This hub floor joins a multicopter's arms, legs and battery rack; forty a year, in spray. From its centre (x right, y forward, mm), eight 55 mm arms lie on it, their axes drawn from (±157, ±219) outward at 14.6° and 71.0° to x. Each arm begins 53 along its axis, with M6 threads 64.9 and 107.9 along (65.5 and 108.5 on the steeper arms) and 17 to each side. Each pulls outward with 8 kN.

Also above: posts (M5) at (±194, ±24 and ±110) and (±66, ±301), insulators (M4) at (±70, ±40), contactors (M4) at (145, 58), (145, −26) and diagonally opposite. Below, removable from underneath: leg sockets (M5) at (±139.3 and ±169.3, ±209 and ±255) and the rack (M5) at (±145, ±90 and ±165). Battery sockets (M5) sit at (±38, ±9) and (±88, ±14), their 24 mm terminals rising at x ±72 and ±104. A 19 mm cable bush sits at (20, 0).

The arms' pull decides the section. An ear 80 mm wide and 4 mm thick reaches out under each arm. Less two 6.6 mm holes, it has 267 mm² for 8 kN, or 30 MPa. Four screws share the pull, and each bears on its hole with about 83 MPa.

Legs and rack must come off from underneath, so their 24 screws need captive threads. Press-in clinch nuts give these in 6.4 mm holes, if the plate is soft enough to flow round them. That is why it is 6061 and not a harder alloy. The M4 parts on top screw into threads cut in the plate itself.

It is one flat cut outline with 8 mm corner radii, then tapped and anodised. The terminals get 24.3 mm holes, so that they locate the battery sockets. Four 6 mm holes take drains.

The part in build123d (millimetres):

```python
"""Bottom plate."""

import math
from typing import NamedTuple
from build123d import *

ARM_Z = 900
MOTOR_CIRCLE = 2520
ARMS = 8
NODE = (157, 219)  # where the axes of a corner's two arms meet
HINGE_TO_ROTOR = 660
LEAD_IN = 0.5
ARM_SIDE = 55
PLATE_T = 4
FLOOR_Z = ARM_Z - ARM_SIDE / 2
BELLY_Z = FLOOR_Z - PLATE_T
HUB_X, HUB_Y = 224, 331
EAR_REACH, EAR_WIDTH = 132, 80  # the plate's ears under the arm roots, from the node
WAIST_END, NOSE_END = 150, 112  # where the plate's straight edges turn out to the ears
PANEL_T = 2
PANEL_INSET = 2
DRAINS, DRAIN_D = [(178, 135)], 6  # one quarter
POST_SCREW = 26
SIDE_POSTS, END_POSTS = (24, 110), (66,)  # along each side and each end of the plate, from its middle
INNER_ARM = {"long": 286, "short": 244}
ROOT_ROWS = (12, 55)
ROOT_GAUGE = 17
FORK_BACK = 42
SKID_X = 484
SKID_Z = 24
LEG_Y = 232
LEG_LEAN = 21.5
SOCKET_SCREWS = [(x, y) for x in (-12, 18) for y in (-23, 23)]
RACK_SCREWS = [(s * 145, y) for s in (1, -1) for y in (-165, -90, 90, 165)]
LATCH_M = 16
LOOM_HOLE = (20, 19)
PORT = 27
PORT_PITCH = 2
INSULATORS = [(sx * 70, sy * 40) for sx in (1, -1) for sy in (1, -1)]
MINUS_POST, PLUS_POST, SOCKET_SCREW = 72, 104, [(38, 9), (88, 14)]
POST_SLEEVE = 24  # the socket's insulation round each terminal; it pilots the socket in the bottom plate
CONTACTOR_X = 145
CONTACTOR_PITCH = 32
CONTACTOR_FOOT = 42
PITCH = {3: 0.5, 4: 0.7, 5: 0.8, 6: 1, 8: 1.25, 10: 1.5, 12: 1.75, LATCH_M: 1.5, PORT: PORT_PITCH}
CLEAR = {3: 3.4, 4: 4.5, 5: 5.5, 6: 6.6}
CLINCH_HOLE = 6.4
BOTH = (1, -1)
QUARTERS = [(1, 1), (-1, 1), (-1, -1), (1, -1)]
Z = Vector(0, 0, 1)


def sin(degrees):
    return math.sin(math.radians(degrees))


def cos(degrees):
    return math.cos(math.radians(degrees))


def tan(degrees):
    return math.tan(math.radians(degrees))


def on_circle(d, count=4, first=45):
    return [(d / 2 * cos(first + 360 * i / count), d / 2 * sin(first + 360 * i / count)) for i in range(count)]


def point(place, x=0, y=0, z=0):
    return (place * Pos(x, y, z)).position


def facing(at, way):
    """A place whose z points along way: a screw's head, a nut's top."""
    return Plane(origin=at, z_dir=way).location


class Arm(NamedTuple):
    kind: str
    sx: int
    sy: int
    azimuth: float
    node: Location
    root: Location
    hinge: Location
    pod: Location


def lay_arm(k):
    x, y = on_circle(MOTOR_CIRCLE, ARMS, 180 / ARMS)[k]
    sx, sy, kind = (1 if x > 0 else -1), (1 if y > 0 else -1), "long" if abs(x) > abs(y) else "short"
    azimuth = math.degrees(math.atan2(y - sy * NODE[1], x - sx * NODE[0]))
    pod = Pos(x, y, ARM_Z) * Rot(0, 0, azimuth)
    hinge = pod * Pos(-HINGE_TO_ROTOR, 0, 0)
    node = Pos(sx * NODE[0], sy * NODE[1], ARM_Z) * Rot(0, 0, azimuth)
    return Arm(kind, sx, sy, azimuth, node, hinge * Pos(-FORK_BACK - INNER_ARM[kind], 0, 0), hinge, pod)


def leg_x(z):
    return SKID_X - (z - SKID_Z) * tan(LEG_LEAN)


arms = [lay_arm(k) for k in range(ARMS)]
sides = [Rot(0, 0, 0), Rot(0, 0, 180)]  # what is on the right is on the left too, turned half round
post_places = [side * place for side in sides for s in BOTH for place in (
    *[Pos(HUB_X - PANEL_INSET - PANEL_T, s * y, FLOOR_Z) for y in SIDE_POSTS],
    *[Pos(s * x, HUB_Y - PANEL_INSET - PANEL_T, FLOOR_Z) * Rot(0, 0, 90) for x in END_POSTS])]
socket_places = [side * Pos(leg_x(BELLY_Z), s * LEG_Y, BELLY_Z) for side in sides for s in BOTH]


class Bored(NamedTuple):
    kind: str  # drill, ream or tap
    at: Vector
    along: Vector
    d: float
    depth: float
    blind: bool = False
    lead_ins: int = 0  # at the mouth, or at both ends

    @property
    def drill_d(self):
        return {"drill": self.d, "ream": round(self.d - 0.2, 1)}.get(self.kind) or round(self.d - PITCH[self.d], 1)

    @property
    def drill_depth(self):
        return self.depth + (2.5 * PITCH[self.d] if self.blind and self.kind == "tap" else 0)


def drilled(at, along, d, depth):
    return Bored("drill", Vector(at), along, d, depth)


def tapped(at, along, d, depth, blind=True):
    return Bored("tap", Vector(at), along, d, depth, blind)


def bore(holes):
    """Cuts the holes into the part being built; a blind one ends in the drill's point."""
    cutters = []
    for h in holes:
        r, pilot = h.d / 2, h.drill_d / 2
        floor = [(pilot, h.depth), (pilot, h.drill_depth), (0, h.drill_depth + pilot / tan(59))] if h.blind else [(0, h.depth)]
        mouth = [(r + LEAD_IN, 0), (r, LEAD_IN)] if h.lead_ins else [(r, 0)]
        end = [(r, h.depth - LEAD_IN), (r + LEAD_IN, h.depth)] if h.lead_ins == 2 else [(r, h.depth)]
        face = Face(Wire.make_polygon([(x, 0, z) for x, z in [(0, 0), *mouth, *end, *floor]]))
        cutters.append(facing(h.at, h.along) * Solid.revolve(face, 360, Axis.Z))
    add(cutters, mode=Mode.SUBTRACT)


def through(points, d, t, kind=drilled):
    """Upright holes through a plate that lies on z = 0."""
    return [tapped((x, y, t), -Z, d, t, blind=False) if kind is tapped else kind((x, y, t), -Z, d, t) for x, y in points]


def plan(places):
    return [(p.position.X, p.position.Y) for p in places]


def quartered(points):
    return list(dict.fromkeys((sx * x + 0, sy * y + 0) for sx, sy in QUARTERS for x, y in points))


def turned_round(points):
    return [(s * x, s * y) for s in BOTH for x, y in points]


root_screws = [arm.root * Pos(x, s * ROOT_GAUGE, 0) for arm in arms for x in ROOT_ROWS for s in BOTH]
post_screws = [place * Pos(-POST_SCREW, 0, 0) for place in post_places]
socket_screws = [place * Pos(x, y, 0) for place in socket_places for x, y in SOCKET_SCREWS]
TWIN_SCREWS = turned_round([(x, s * y) for x, y in SOCKET_SCREW for s in BOTH])
CONTACTOR_SCREWS = turned_round([(CONTACTOR_X, CONTACTOR_PITCH / 2 + s * CONTACTOR_FOOT) for s in BOTH])
CLINCH_NUTS = plan(socket_screws) + RACK_SCREWS  # landing gear and rack unscrew from below
BOTTOM_TAPS = through(INSULATORS + CONTACTOR_SCREWS, 4, PLATE_T, tapped)


def hub_outline(inset=0):
    ears = [point(arm.node, EAR_REACH, s * EAR_WIDTH / 2) for arm in arms[:2] for s in (-1, 1)]
    quarter = [(HUB_X, WAIST_END), *((p.X, p.Y) for p in ears), (NOSE_END, HUB_Y)]
    with BuildSketch() as sketch:
        Polygon(*[(sx * x, sy * y) for sx, sy in QUARTERS for x, y in quarter[:: sx * sy]], align=None)
        if inset:
            offset(amount=-inset, kind=Kind.INTERSECTION)
        fillet(sketch.vertices(), 8)
    return sketch.sketch


with BuildPart() as plate:
    extrude(hub_outline(), PLATE_T)
    bore(through(plan(root_screws), CLEAR[6], PLATE_T))
    bore(through(plan(post_screws) + TWIN_SCREWS, CLEAR[5], PLATE_T) + through(CLINCH_NUTS, CLINCH_HOLE, PLATE_T))
    bore(through(turned_round([(MINUS_POST, 0), (PLUS_POST, 0)]), POST_SLEEVE + 0.3, PLATE_T))  # battery terminals
    bore(through(quartered(DRAINS), DRAIN_D, PLATE_T))
    bore(through([(LOOM_HOLE[0], 0)], LOOM_HOLE[1], PLATE_T))
    bore(BOTTOM_TAPS)

result = plate.part
```
